A robot's thigh or upper arm is a servo held at its flanks and joined to the next joint's bracket. This part does that for one flank; an opposite-hand piece takes the other half. With x from the shaft toward the servo's tail, the case runs from −10 to 30 mm, with its flank at y 10 and its edges rounded to a radius of 1.5 mm. Its rear face, 21.25 mm from the joint's middle, has screw holes at x 12.7 and 27.3, y 7.3. A disc 20 mm across turns on the shaft from 0.25 mm outside that face. The next bracket's face stands at x 36, with M2 holes at y 4.95, 4.95 mm to either side of the middle; nuts go between it and the tail. A stall puts 1.78 N m on the pair. The number needed is 4,000 a year.

Two faces at right angles need holding, so I fold a flank plate twice: a flange onto the servo's rear face and a foot onto the bracket. It is 1.5 mm aluminium 5052-H32, laser-cut and bent on the brake, as 4,000 a year do not call for a die.

Flange and foot both stop 0.5 mm short of the middle, so the two hands never touch. The pair's four servo screws lie 10.3 mm from their centre and take 1.78 / (4 × 0.0103) = 43 N each at stall. The flange begins at x 10.3, 0.3 mm clear of the turning disc. Nearer the shaft the plate's edge stays 0.4 mm inside the rear face, because the disc is as wide as the servo.

The foot's inside is 4.5 mm behind the tail, which leaves room for nuts and screw ends. A corner cut at 45 degrees and two slanted slots take weight off the plate. Holes are drilled after bending.

The part in OpenSCAD (millimetres):

```openscad
// Holder A. Slotted plate on the servo's +y side, with a flange on its idler face and a foot on the next yoke.

$fn = 96;

SHEET = 1.5;
SHEET_BEND = 2 * SHEET;
EDGE_GAP = 0.4;
M2_CLEAR = 2.2;
SERVO_HALF = 10;
IDLER_SIDE = 21.25;
GRID_AT = 20;
GRID = 7.3;
IDLER_SIDE_HOLES = [for (i = [-1, 1], j = [1, -1]) [GRID_AT + i * GRID, j * GRID]];
DISC_CIRCLE = 14;
DISC_ROOM = 10.3;
WEB_PITCH = DISC_CIRCLE / 2 * sin(45);
WEB_HOLES = [for (i = [1, -1], j = [1, -1]) [i * WEB_PITCH, j * WEB_PITCH]];
HOLDER_REACH = 36;
HOLDER_TOP = -9;
HOLDER_EDGE = 18.5;
HOLDER_SPLIT = 0.5;
HOLDER_SIDE = IDLER_SIDE - EDGE_GAP;  // the plate stops short of the idler disc, which is as wide as the servo
HOLDER_SLOPE = [[HOLDER_TOP, 11], [20.5, -HOLDER_EDGE]];
HOLDER_SLOTS = [[[-1.5, 11.5], [20, -10]], [[8.5, 11.5], [20, 0]]];
HOLDER_SLOT_WIDTH = 2.8;

function unit(v) = v / norm(v);

// The points of an arc of radius r that rounds corner p between its neighbours a and b.
function round_corner(a, p, b, r) =
    let (u = unit(a - p), v = unit(b - p),
         half = acos(u * v) / 2,
         centre = p + unit(u + v) * r / sin(half),
         s = p + u * r / tan(half) - centre,
         e = p + v * r / tan(half) - centre,
         turn = sign(cross(s, e)) * (180 - 2 * half),
         n = ceil($fn * abs(turn) / 360))
    [for (i = [0 : n])
        let (t = turn * i / n)
        centre + [s.x * cos(t) - s.y * sin(t), s.x * sin(t) + s.y * cos(t)]];

// A closed outline; a corner's third number is its radius.
module outline(corners) {
    n = len(corners);
    xy = [for (c = corners) [c[0], c[1]]];
    polygon([for (i = [0 : n - 1])
        each len(corners[i]) == 3
            ? round_corner(xy[(i + n - 1) % n], xy[i], xy[(i + 1) % n], corners[i][2])
            : [xy[i]]]);
}

// A quarter turn of sheet around the z axis, from +x to +y.
module bend(length, thick = SHEET) {
    rotate_extrude(angle = 90)
        translate([thick, 0])
            square([thick, length]);
}

module holes(places, d) {
    for (place = places)
        translate(place)
            circle(d = d);
}

module slot(start, end, width) {
    hull()
        for (p = [start, end])
            translate(p)
                circle(d = width);
}

// A flange that starts at y0 and has round corners at y1.
module panel(x0, x1, y0, y1, radius = 1) {
    hull() {
        translate([x0, y1 + radius])
            square([x1 - x0, y0 - y1 - radius]);
        for (x = [x0 + radius, x1 - radius])
            translate([x, y1 + radius])
                circle(radius);
    }
}

foot = HOLDER_REACH - SHEET_BEND;
edge = IDLER_SIDE - SHEET;
inner = SERVO_HALF - SHEET;
flange = DISC_ROOM;
corner = foot - SHEET;
relief = edge - 1;

union() {
    // slotted plate
    translate([0, SERVO_HALF, 0])
        rotate([-90, 0, 0])
            linear_extrude(SHEET)
                difference() {
                    outline([
                        concat(HOLDER_SLOPE[0], 1), concat(HOLDER_SLOPE[1], 1),
                        [foot, -HOLDER_EDGE], [foot, edge - SHEET], [corner, edge], [flange, edge],
                        [flange, relief, 0.7], [flange - SHEET, relief, 0.7],
                        [flange - SHEET, HOLDER_SIDE], [HOLDER_TOP, HOLDER_SIDE, 1]
                    ]);
                    for (s = HOLDER_SLOTS)
                        slot(s[0], s[1], HOLDER_SLOT_WIDTH);
                }

    // flange on the idler face
    translate([flange, inner, -edge])
        rotate([0, 90, 0])
            bend(corner - flange);
    translate([0, 0, -IDLER_SIDE - SHEET])
        linear_extrude(SHEET)
            difference() {
                panel(flange, corner, inner, HOLDER_SPLIT);
                holes(IDLER_SIDE_HOLES, M2_CLEAR);
            }

    // foot on the next yoke
    translate([foot, inner, SHEET - edge])
        bend(HOLDER_EDGE + edge - SHEET);
    translate([HOLDER_REACH - SHEET, 0, 0])
        rotate([0, 90, 0])
            linear_extrude(SHEET)
                difference() {
                    panel(-HOLDER_EDGE, edge - SHEET, inner, HOLDER_SPLIT);
                    holes(WEB_HOLES, M2_CLEAR);
                }
}
```
